Two of these plates, 400 a year, frame a saw carriage whose 115 mm discs roll on muddy pipes from 170 mm up. In mm forward and up from the gearbox pivot (a 62 bush), each holds a 20 axle at (-226, 0), a 14 pin at (-181, 10.5), an idler stub at (-129, 174.5) with 14 pilot and four M5 screws on a 28 circle, an M12 bar at (-44.5, 188.5), and a 16 spigot with 13 flats at (203.5, -23.7). Behind that spigot a 24 bar with 19 flats slides 34.5 to 139 away, up a 10.5° slope; an M12 stud swings at radius 165.7, 34° to 68° above the rear, over a stop clamped at nine marks, 25° to 50°; a spindle tube, 48 thick, 61 at its end, swings at radius 108.3, 6° to 40°; idlers pull with 10 kN; 9.5 mm of width is free.

Loads of 10 kN in a width of 9.5 mm call for strong, thin plate: 8 mm of tempered 42CrMo4, zinc plated. It is laser-cut. The round seats are cut undersize and bored in one set-up, because they set the axles parallel.

The foot is arched over the pipe. The spindle's opening is 68 mm wide and open at the foot, so the plate slides on past the 61 mm tube end with 0.7 mm to spare on the tight side. The slide's slot has ends shaped like the bar's neck, which stops there without wedging. The lock slot is 12.6 mm wide and also takes the stop.

Nine ticks, 6 x 1 mm and 0.3 mm deep, lie 16 mm outside that slot's centre line. Four windows save mass. Outline, windows and slots have 0.4 mm chamfers for the hands. The same plate fits both sides. By estimate, the small window's tip and the lock slot's end come close to the yield, which a load test must settle.

The model, in CadQuery:

```python
"""Side plate. x runs forward and y up from a point 57.5 below the gearbox pivot, which the code calls the axle; the ticks are cut into the face z = 0."""

import math
import cadquery as cq

WHEEL_D = 115
AXLE_Z = WHEEL_D / 2
WHEELBASE = 226
PLATE_T = 8
TOP_BAR_AT, IDLER_AT = (-44.5, 246), (-129, 232)
TRUNNION_AT = (-181, 68)
PLATE_EDGE = [(28.5, 93, 28), (-34, 258, 12), (-146, 252, 21), (-161, 206, 40), (-258, 73, 30)]  # x, z, radius of each corner
PLATE_FOOT = [(-258, 27.5, 28), (-178, 34.5, 12), (-105, 88, 0), (-36, 20, 25), (0, 13, 80)]
WINDOWS = [[(-104, 242, 4), (-104, 219, 7), (-62, 245, 3.5)],
           [(-64, 186.5, 14), (-48.5, 143.5, 4), (-11, 158.5, 4), (-29, 202, 4)],
           [(-41, 133, 4), (-36, 101, 4), (9, 107, 4), (-6, 145.5, 4)],
           [(-146, 207, 6), (-219, 112, 4), (-183, 112, 4), (-163, 158, 80), (-134, 197, 8.5)]]
OPENING_R, OPENING_ARC_R, OPENING_TOP = 34, 105.5, 7.5  # the spindle tube's way: half its width, its radius about the gearbox pivot, and the swing that its end is centred on
LOCK_SLOT_W = 12.6
STOP_HEAD_D = 34
STOP_NECK = 16
DEPTH_TICKS, TICK_OUT, TICK = (3.5, -3.5, -7.5, -10, -13, -15.5, -17.5, -19.5, -21), 16, (6, 1, 0.3)
BAR_HOLE = 12.2
BAR_SPIGOT, BAR_SPIGOT_FLATS = 16, 13  # they keep the fixed bar square to the screws
BUSH_D = 62
EDGE_BREAK = 0.4  # the chamfer on cut edges that a hand meets
STUB_PILOT = 14
STUB_SCREW_R = 14
STUB_SCREW_TURN = 60
TRUNNION_PIN = 14
REAR_SEAT = 20
ARM_SLOPE, ARM_Z, ARM_R = 10.5, 71.5, 26.5
SLOT_FROM, SLOT_TO, SLOT_PLAY, SLOT_CORNER_R = 68, 172.5, 0.4, 1
SLIDE_NECK, SLIDE_FLATS = 24, 19  # the flats run in the slot
FIXED_AT = 207
TILT, DOWN, UP = 24, 22, 12
SPINDLE_U, SPINDLE_W = -108, 8
LOCK_U = -141
LOCK_W = 87
LOCK_COLLAR_D = 20
LOCK_THREAD = 12


def polar(radius, angle, centre=(0, 0)):
    return centre[0] + radius * math.cos(math.radians(angle)), centre[1] + radius * math.sin(math.radians(angle))


def circle_of(radius, count=4, start=45, centre=(0, 0)):
    return [polar(radius, start + 360 * k / count, centre) for k in range(count)]


def on_arm(along, across=0):
    return polar(across, 90 - ARM_SLOPE, polar(along, -ARM_SLOPE, (0, ARM_Z)))


def about_axle(radius, angle):
    """A place on the side plate, at an angle up from the rear."""
    return polar(radius, 180 - angle, (0, AXLE_Z))


SPINDLE_ANGLE = TILT + math.degrees(math.atan2(SPINDLE_W, -SPINDLE_U))
LOCK_RADIUS, LOCK_ANGLE = math.hypot(LOCK_U, LOCK_W), TILT + math.degrees(math.atan2(LOCK_W, -LOCK_U))
STOP_ANGLE = LOCK_ANGLE - DOWN - 2 * math.degrees(math.asin((STOP_HEAD_D + LOCK_COLLAR_D) / 4 / LOCK_RADIUS))  # set for the deepest cut


def rounded(corners):
    """A plate with an outline through corners (x, y, radius)."""
    outline = cq.Sketch().polygon([c[:2] for c in corners + corners[:1]])
    for x, y, radius in corners:
        if radius:
            outline = outline.vertices(cq.selectors.NearestToPointSelector((x, y, 0))).fillet(radius).reset()
    return cq.Workplane("XY").placeSketch(outline).extrude(PLATE_T)


STUB_SCREWS = circle_of(STUB_SCREW_R, 4, STUB_SCREW_TURN, IDLER_AT)
PLATE_SEATS = [((0, AXLE_Z), BUSH_D), ((-WHEELBASE, AXLE_Z), REAR_SEAT), (TRUNNION_AT, TRUNNION_PIN), (IDLER_AT, STUB_PILOT)]
TICK_ANGLES = [STOP_ANGLE + DOWN + swing for swing in DEPTH_TICKS]


def arm_plane(along):
    """A workplane centred on the arm, with x along it."""
    return cq.Workplane("XY", origin=(*on_arm(along), 0)).transformed(rotate=(0, 0, -ARM_SLOPE))


def arc_slot(radius, start, size, width):
    """A slot along an arc about the axle."""
    axle, end, middle = (0, AXLE_Z), start + size, start + size / 2
    outer, inner = radius + width / 2, radius - width / 2
    return (
        cq.Workplane("XY")
        .moveTo(*polar(outer, start, axle))
        .threePointArc(polar(outer, middle, axle), polar(outer, end, axle))
        .threePointArc(polar(width / 2, end + 90, polar(radius, end, axle)), polar(inner, end, axle))
        .threePointArc(polar(inner, middle, axle), polar(inner, start, axle))
        .threePointArc(polar(width / 2, start - 90, polar(radius, start, axle)), polar(outer, start, axle))
        .close()
        .extrude(PLATE_T)
    )


def double_d(d, across):
    return (
        arm_plane(FIXED_AT).circle(d / 2).extrude(PLATE_T)
        .intersect(arm_plane(FIXED_AT).rect(across, d + 1).extrude(PLATE_T))
    )


def slide_slot():
    """Its ends have the shape of the slide bar's neck, which stops there without wedging."""
    middle = (SLOT_FROM + SLOT_TO) / 2
    neck = SLIDE_NECK + SLOT_PLAY
    return (
        arm_plane(middle).slot2D(SLOT_TO - SLOT_FROM + neck, neck).extrude(PLATE_T)
        .intersect(arm_plane(middle).rect(2 * SLOT_TO, SLIDE_FLATS + SLOT_PLAY).extrude(PLATE_T))
        .edges("|Z").fillet(SLOT_CORNER_R)
    )


def lock_slot():
    """The lock stud meets its upper end when the blade is up, and the depth stop its lower end."""
    top, foot = LOCK_ANGLE + UP + math.degrees((LOCK_THREAD - LOCK_SLOT_W) / 2 / LOCK_RADIUS), STOP_ANGLE - math.degrees((STOP_NECK - LOCK_SLOT_W) / 2 / LOCK_RADIUS)
    return arc_slot(LOCK_RADIUS, 180 - top, top - foot, LOCK_SLOT_W)


def at_opening_foot(edge):
    """Whether an upright edge is one where the opening meets the plate's foot."""
    c = edge.Center()
    return c.y < 65 and abs(abs(math.hypot(c.x, c.y - AXLE_Z) - OPENING_ARC_R) - OPENING_R) < 1e-3


def plate_blank():
    """The laser-cut shape: the arch over the pipe, the slotted arm, the windows and the lock slot."""
    blank = (
        rounded([(*on_arm(FIXED_AT + 1 + ARM_R, ARM_R), ARM_R - 0.5), (*on_arm(24, ARM_R), PLATE_EDGE[0][2]), *PLATE_EDGE[1:], *PLATE_FOOT,
                 (*on_arm(FIXED_AT + 1 + ARM_R, -ARM_R + 3), ARM_R - 3)])
        .cut(arc_slot(OPENING_ARC_R, 180 - (SPINDLE_ANGLE + OPENING_TOP), 55, 2 * OPENING_R))
        .edges("|Z").filter(at_opening_foot).fillet(6)
        .cut(lock_slot())
        .cut(slide_slot())
    )
    for window in WINDOWS:
        blank = blank.cut(rounded(window))
    # the fixed bar's hole lies under its nut and keeps its sharp edges
    return (
        blank.faces("|Z").edges().chamfer(EDGE_BREAK)
        .cut(double_d(BAR_SPIGOT + 0.3, BAR_SPIGOT_FLATS + 0.3))
    )


plate = plate_blank()
for at, d in PLATE_SEATS + [(TOP_BAR_AT, BAR_HOLE)] + [(at, 5) for at in STUB_SCREWS]:
    plate = plate.cut(cq.Workplane("XY").pushPoints([at]).circle(d / 2).extrude(PLATE_T))
for angle in TICK_ANGLES:
    tick = cq.Workplane("XY").pushPoints([about_axle(LOCK_RADIUS + TICK_OUT, angle)]).slot2D(*TICK[:2], -angle).extrude(TICK[2])
    plate = plate.cut(tick)

result = plate
```
